This plate carries the punches of a stamping die and hangs under the press ram; 20 a year. Datum: plate centre and underside, x along the strip, mm.

- Guide posts ø38.04 pressed in at (±104,−207), (104,207), (−100,207), true within 0.02.
- Punch holder below, 250 x 305: M10 at (±40,±132), (±105,±88); 12 mm dowels at (0,±100), which stay in this plate.
- Rails above cover x ±25 and ±(121 to 171); M12 at (±146,±70), (±146,±200), (0,±132).
- Shoulder screws ø16, heads ø24 x 10, at (±52,±92), (±92,±40). Heads seat 24 above the underside and rise up to 5 each stroke; they are reached from above.
- M8 screw heads, ø13, on the holder's backing at (55,±36), tightened from above.
- Stops below at (0,±205), held by M12 screws from above.
- M20 eyes in the long sides.
- Punch and spring load: 176 kN upward at x 55.
- Room: 550 x 560.

The posts set the accuracy and the blanking load sets the strength. Between the rails the plate spans 96 mm. Counting the 305 mm over the holder less the holes at x 55, 225 mm carry: (176,000 x 96 / 4) / (225 x 49² / 6) = 47 MPa. Mild steel S235, 49 mm thick, is ample, and gives the posts a 49 mm seat.

It is milled, drilled and ground. Post seats and dowel holes are jig-ground in one holding. The dowel holes are 0.02 mm under size, to keep the dowels.

The shoulder screws pass 17 mm holes and seat in 25 mm counterbores, 25 mm deep from the top. That leaves 24 mm under the heads and 15 mm above them, against a rise of up to 5 mm. The two M8 heads get plain 15 mm through holes, so a key reaches them from above. Stop screws are sunk 14 mm, below the rails' seat. The plate measures 350 x 500 mm, and M20 threads sit at mid-thickness in both long sides.

The part in CadQuery (millimetres):

```python
"""Upper shoe."""

import cadquery as cq


def four(x, y):
    return [(-x, -y), (x, -y), (x, y), (-x, y)]


def two(x, y):
    return [(x, -y), (x, y)]


PITCH = {8: 1.25, 10: 1.5, 12: 1.75, 16: 2, 20: 2.5}
CORE = {8: 6.8, 10: 8.5, 12: 10.2, 16: 14, 20: 17.5}
CLEAR = {8: 9, 10: 11, 12: 13.5}
CBORE = {8: 15, 10: 18, 12: 20}
THREAD = {8: 18, 10: 25, 12: 28, 16: 38, 20: 35}  # depth of full thread
RUNOUT = 2  # pitches of drilled hole under a blind thread
CBORE_DEPTH = 14
EDGE = 1  # chamfer on the plate's upright corners
BREAK = 0.5  # chamfer on the handling holes' mouths
FEED = 55
BLANK_X = FEED  # x of the blanking punch
SHOE_W = 350
SHOE_L = 500
SHOE_T = 49
PARALLEL_H = 39
SIDE_SCREW_X, SIDE_SCREW_YS, MIDDLE_SCREWS = 146, (-200, -70, 70, 200), two(0, 132)
PARALLEL_SCREWS = [(x, y) for x in (-SIDE_SCREW_X, SIDE_SCREW_X) for y in SIDE_SCREW_YS] + MIDDLE_SCREWS
EYE_Y = -135
HANDLING_HOLES = two(SHOE_W / 2, -EYE_Y) + two(-SHOE_W / 2, 165)  # M20, for lifting eyes or straps
HANDLING_MOUTH = 20 + 2 * BREAK
STOP_PLACES = two(0, 205)
POST_X = 104
POST_Y = 207
POST_D = 38
POST_OFFSET = 4  # of one far post, so that the halves go together one way only
POSTS = four(POST_X, POST_Y)[:3] + [(POST_OFFSET - POST_X, POST_Y)]
BACKING_T = 14
DIE_T = 29
DIE_GAP = 21
STRIPPER_T = 34
STRIPPER_GAP = 19
HOLDER_T = 29
STACK_SCREWS = four(40, 132) + four(105, 88)  # M10
STACK_DOWELS = two(0, 100)
DOWEL_D = 12
DRIVE_FIT = -0.02
LOOSE = 1
PUNCH_SCREW_Y = 36
PUNCH_SCREWS = two(BLANK_X, PUNCH_SCREW_Y)
BOLTS = four(52, 92) + four(92, 40)
BOLT_D = 16
BOLT_L = 90
BOLT_HEAD_D = 24
SPRING_SEAT = 4
Z_LOWER_SHOE = PARALLEL_H
Z_DIE_BACKING = Z_LOWER_SHOE + SHOE_T
Z_DIE = Z_DIE_BACKING + BACKING_T
Z_GUIDE = Z_DIE + DIE_T
Z_STRIPPER = Z_GUIDE + DIE_GAP
Z_DIE_SPRING = Z_STRIPPER + STRIPPER_T - SPRING_SEAT
Z_HOLDER = Z_STRIPPER + STRIPPER_T + STRIPPER_GAP
Z_PUNCH_BACKING = Z_HOLDER + HOLDER_T
Z_UPPER_SHOE = Z_PUNCH_BACKING + BACKING_T
Z_UPPER_PARALLEL = Z_UPPER_SHOE + SHOE_T
BOLT_CBORE_DEPTH = Z_UPPER_PARALLEL - Z_DIE_SPRING - BOLT_L


# A plate on z = 0 with its upright corners broken
shoe = (
    cq.Workplane("XY")
    .box(SHOE_W, SHOE_L, SHOE_T, centered=(True, True, False))
    .edges("|Z")
    .chamfer(EDGE)
)

# Holes from the top face
shoe = (
    shoe.copyWorkplane(cq.Workplane("XY", origin=(0, 0, SHOE_T)))
    .pushPoints(POSTS)
    .hole(POST_D)
    .pushPoints(STACK_DOWELS)
    .hole(DOWEL_D + DRIVE_FIT)
    .pushPoints(PARALLEL_SCREWS)
    .cboreHole(CORE[12], 12, THREAD[12])
    .pushPoints(STACK_SCREWS)
    .hole(CORE[10])
    .pushPoints(STOP_PLACES)
    .cboreHole(CLEAR[12], CBORE[12], CBORE_DEPTH)
    .pushPoints(BOLTS)
    .cboreHole(BOLT_D + LOOSE, BOLT_HEAD_D + LOOSE, BOLT_CBORE_DEPTH)
    .pushPoints(PUNCH_SCREWS)
    .hole(CBORE[8])  # room for their heads
)

# Stack screw threads, from the underside
shoe = (
    shoe.copyWorkplane(cq.Workplane("XY"))
    .pushPoints(STACK_SCREWS)
    .circle(10 / 2)
    .cutBlind(THREAD[10])
)

# Handling holes, in from the sides
for x, y in HANDLING_HOLES:
    side = cq.Plane(origin=(x, y, SHOE_T / 2), xDir=(0, 1, 0), normal=(x, 0, 0))
    shoe = (
        shoe.copyWorkplane(cq.Workplane(side))
        .pushPoints([(0, 0)])
        .cskHole(20, HANDLING_MOUTH, 90, THREAD[20])
        .pushPoints([(0, 0)])
        .hole(CORE[20], THREAD[20] + RUNOUT * PITCH[20])
    )

result = shoe
```
